A drive has a crank at both ends of its shaft. One link stands on the two crank pins and carries a corner of the moving platform on a ball joint. Two of these parts, side by side with 50.8 mm between them, make a link. There are three links per machine, so 72 parts a year.

Datum: midway between the pins; y across, z up.
- Foot blocks centred at (±240, 0), 44.45 wide and 90 high, with M8 through bolts at (±240, ±32).
- Ball at (0, 446). Its blocks take M8 bolts at (±36, 428), (±49, 446) and (±36, 464).
- The ball joint's 22 mm shank leaves upward and leans up to 22° across. On its pin, which also lies across, it swings over the plates by up to 34°.
- Keep clear: screw heads out to |y| = 214 up to z = 150 and out to 212 up to z = 190, and the drive, with the sloping corner of the base behind it, out to |y| = 135 up to z = 325.

Worst load: 4.3 kN down on the ball.

The link must pass over the drive and still be stiff at its crown, so the plate is an arch. I cut it in one piece from 7.94 mm mild steel by laser. Both legs then have the same length without a jig.

The legs are 44.45 mm wide at the foot, like the blocks between them, and lean inward above the cranks. The top has a notch in the middle, where the ball joint's shank swings over the plates. That leaves 40 mm of depth, the weakest place. Each leg carries 2.15 kN, and the load enters about 40 mm from the middle. The moment is 2.15 kN × 200 mm = 430 N m. Two plates give 2 × 7.94 × 40² / 6 = 4,235 mm³, so about 101 MPa, well under the steel's 235.

Three further holes on each side take spacers, so that the two plates brace each other between foot and crown.

The part in build123d (millimetres):

```python
"""Link plate, drawn flat from midway between the pins: x is the brief's y (across), y is its z (up), and the sheet's middle lies on z = 0."""

import math
from build123d import *

LEG_Y = 240
LEG_WIDTH = 44.45
LINK_T = 7.94
KNUCKLE_BOLT = 32
KNUCKLE_BACK, KNUCKLE_FACE = LEG_Y - LEG_WIDTH / 2, LEG_Y + LEG_WIDTH / 2
LINK = 446
LINK_OUTSIDE = [(KNUCKLE_FACE, -45, 12), (KNUCKLE_FACE, 170, 500), (232, 368, 130), (160, 442, 60), (58, LINK + 28, 12)]  # across, up, corner radius
LINK_NOTCH = [(28, LINK + 28, 4), (20, LINK + 8, 6)]  # room for the rod end's shank to swing over the plate
LINK_INSIDE = [(KNUCKLE_BACK, -45, 12), (KNUCKLE_BACK, 166, 460), (189, 346, 100), (128, 398, 60), (55, LINK - 32, 80)]
SPACERS = ((LEG_Y, 105), (228, 245), (180, 391))
BLOCK_BOLTS = ((36, -18), (49, 0), (36, 18))
CLEAR = {3: 3.4, 4: 4.5, 5: 5.5, 6: 6.6, 8: 9, 10: 11, 12: 13.5, 16: 17, 20: 21}


def outline(corners, radius=0, plane=Plane.XY):
    """A polygon through (x, y) or (x, y, corner radius)."""
    points, ends, edges = [Vector(c[:2]) for c in corners], [], []
    for before, p, after, corner in zip([points[-1], *points], points, [*points[1:], points[0]], corners):
        r, a, b = corner[2] if len(corner) > 2 else radius, (before - p).normalized(), (after - p).normalized()
        half = math.acos(a.dot(b)) / 2
        ends.append((p + a * (r / math.tan(half)), p + b * (r / math.tan(half))))
        if r:
            edges.append(Edge.make_three_point_arc(ends[-1][0], p + (a + b).normalized() * (r / math.sin(half) - r), ends[-1][1]))
    edges += [Edge.make_line(last[1], this[0]) for last, this in zip([ends[-1], *ends], ends) if (last[1] - this[0]).length > 1e-6]
    face = Face(Wire(edges))
    return plane * (face if face.normal_at().Z > 0 else -face)


def both_sides(half):
    """The corners of one side, and their mirror image about x = 0."""
    return [*half, *[(-c[0], *c[1:]) for c in reversed(half)]]


def holes(places, diameter):
    """Round holes in the open sketch."""
    with Locations(*places):
        Circle(diameter / 2, mode=Mode.SUBTRACT)


def link_bolts():
    """Across and up from the crank pins, on one side: spacers, ball block, knuckle."""
    return [*SPACERS, *[(y, LINK + z) for y, z in BLOCK_BOLTS], *[(LEG_Y, s * KNUCKLE_BOLT) for s in (-1, 1)]]


with BuildPart() as plate:
    with BuildSketch():
        add(outline([*both_sides(LINK_OUTSIDE + LINK_NOTCH), *both_sides(LINK_INSIDE)[::-1]]))
        holes(both_sides(link_bolts()), CLEAR[8])
    extrude(amount=LINK_T / 2, both=True)

result = plate.part
```
